The filler cap of a 30 L spray tank needs to be tight when the aircraft tilts and the liquid sloshes. The cap is screwed on by hand, many times a day.

Inside the cap is a flat round seat, 95 mm across and 2 mm deep. The tank's neck has a flat rim, 94 mm outside and 89 mm inside. When the cap is hand-tight, the seat's floor stands 1.6 mm above the rim. A vent valve 20 mm across sits in the middle of the cap and must stay free. Whatever seals the joint must stay in the cap when it comes off, without glue.

It meets water-based crop chemicals, sun and dust. Pressure in the tank is only the liquid's own. One per aircraft, 2,000 a year.

A flat ring is enough, since the pressure is low and both faces are flat. It is die-cut from 2 mm EPDM sheet, which stands up to water, weather and most water-based chemicals. Oil-based products would swell it and would need another rubber.

Two millimetres squeezed to 1.6 mm is 20%, enough to take up small errors in the rim. But solid EPDM of the usual 60 to 70 Shore A needs about 1 MPa for that, or some 700 N over the rim's 719 mm². With a friction of 0.3 on rim and thread, both about 47 mm from the axis, the cap would take 20 N m, about twice what a hand gives. Closed-cell EPDM would need only 1 N m, but nothing except the ring stops the cap, so a hand would crush it far beyond 20% each time. The sheet is therefore solid EPDM of 40 Shore A, which needs about 0.5 MPa: 360 N, and 10 N m at the cap, a firm turn by hand. That is a hundred times the pressure of half a metre of liquid, so a weaker turn seals too.

The outside is 97 mm, 2 mm over the seat. Die-cut rings of this size vary by half a millimetre or more, so with only 0.1 mm over the seat many would lie loose and could stay behind on the neck. At 97 mm each one is pressed into the seat and comes away with the cap. The bore is 84 mm, and closes to about 82 mm in the seat. The ring therefore covers the whole 2.5 mm rim and reaches about 3.5 mm inside it, so an off-centre cap still seals. The vent valve is far inside the bore.

CAD program (CadQuery, mm):

```python
"""Cap seal, die-cut from solid EPDM sheet of 40 Shore A."""

import cadquery as cq

FILLER_D = 94
CAP_SEAL_T = 2
THREAD_PLAY = 0.5
CAP_CREST = FILLER_D + 2 * THREAD_PLAY

outer = CAP_CREST + 2  # pressed into the seat, so that it stays in the cap
bore = FILLER_D - 10

result = (
    cq.Workplane("XY")
    .circle(outer / 2)
    .circle(bore / 2)
    .extrude(-CAP_SEAL_T)
)
```
